- Sets a control transformer for a 480 V or 240 V supply by joining neighbouring primary terminals. A fitter moves it with a screwdriver.
- Terminals: four in a row at 14 mm pitch, each a flat tab 8 mm wide and 2 mm thick with an M4 thread. The screws are 6 mm long with heads 8 mm across.
- Use: at 480 V two links lie on top of each other across the middle pair; at 240 V one lies on each outer pair.
- Between the tabs are insulating ribs, 0.2 mm below the tabs' top face.
- The shelf under the terminals ends about 9 mm beyond the outer screws' centres.
- Current: under 1 A. Indoor air.
- 6,000 a year.

Current does not size this part; the screw does. Two links may lie under one 6 mm screw, and the screw must still fill the 2 mm tab. At 0.8 mm each they take 1.6 mm, so 4.4 mm is left for the thread.

The shape is a strip 8 mm wide with round ends and two 4.5 mm holes at 14 mm. It matches the tab and the screw head, and its ends stay well inside the shelf's. It is flat, because the ribs between the tabs lie lower than the tabs. That also makes it the same either way up and either way round.

I stamp it from brass, which stays flat under the screw, and tin it so that the contact faces stay clean through years without being moved.

The model, in build123d:

```python
"""Voltage link. Both lie on H3 and H2 for 480 V; for 240 V they join H1 to H3 and H2 to H4."""

import math
from build123d import *

CLEAR = {2.9: 3.2, 3: 3.4, 3.5: 3.8, 4: 4.5, 5: 5.5, 6: 6.6}  # clearance holes
TAB_W = 8
TAP_PITCH = 14
JUMPER_T = 0.8


def discs(d, *centres):
    with BuildSketch() as sketch:
        with Locations(*(centres or [(0, 0)])):
            Circle(d / 2)
    return sketch.sketch


def slot(width, start, end):
    way = Vector(end) - Vector(start)
    with BuildSketch() as sketch:
        with Locations(Vector(start) + way / 2):
            SlotCenterToCenter(way.length, width, rotation=math.degrees(math.atan2(way.Y, way.X)))
    return sketch.sketch


def pad(sketch, start, end, on=Plane.XY, draft=0, mode=Mode.ADD):
    """Extrudes a sketch between two coordinates of the axis square to its plane; draft narrows it toward the end."""
    if on == Plane.XZ:
        start, end = -start, -end
    prism = extrude(sketch, abs(end - start), taper=draft, mode=Mode.PRIVATE)
    add(on.offset(start).location * (prism if end > start else prism.mirror(Plane.XY)), mode=mode)


def cut(sketch, start, end, on=Plane.XY, draft=0):
    pad(sketch, start, end, on, draft, Mode.SUBTRACT)


ends = (0, -TAP_PITCH / 2), (0, TAP_PITCH / 2)
with BuildPart() as jumper:
    pad(slot(TAB_W, *ends), 0, JUMPER_T)
    cut(discs(CLEAR[4], *ends), 0, JUMPER_T)

result = jumper.part
```
